- Carries the rating of an industrial plug where the electrician sees it with the plug out of its socket.
- Place: a sunk field on a nylon cylinder. The field's floor has a radius of 34.1 mm; it is 24 mm long along the axis, 41 mm round the curve and 0.2 mm deep.
- The socket's wall slides past at every mating, so nothing may stand out of the field.
- Rain, mud and wiping with wet gloves.
- 20,000 a year.

A label that stood proud could be caught and peeled, so thickness comes first: polyester film of 0.15 mm lies 0.05 mm below the edge of the 0.2 mm field. Polyester takes up almost no water and survives wiping, where paper would not.

The outline is 22 mm by 66 degrees of arc, about 39 mm. That leaves roughly 1 mm all round for placing it by hand. Corners are rounded to 3 mm, since a sharp corner is where a label on a curve starts to lift. It is self-adhesive and cut flat on a steel-rule die, then rolled on to the curve.

CAD program (CadQuery, mm):

```python
"""Label."""

import cadquery as cq

LABEL_W = 22
LABEL_ARC = 66
LABEL_T = 0.15
LABEL_CORNER = 3
FIELD_R = 34.1


def band(inner_r, outer_r, width, arc):
    """An arc of a tube, centred on +x."""
    return (
        cq.Workplane("XZ")
        .center((inner_r + outer_r) / 2, 0)
        .rect(outer_r - inner_r, width)
        .revolve(arc, (-(inner_r + outer_r) / 2, 0, 0), (-(inner_r + outer_r) / 2, 1, 0))
        .rotate((0, 0, 0), (0, 0, 1), -arc / 2)
    )


result = (
    band(FIELD_R, FIELD_R + LABEL_T, LABEL_W, LABEL_ARC)
    .edges()
    .filter(lambda e: e.Length() < 2 * LABEL_T)
    .fillet(LABEL_CORNER)
)
```
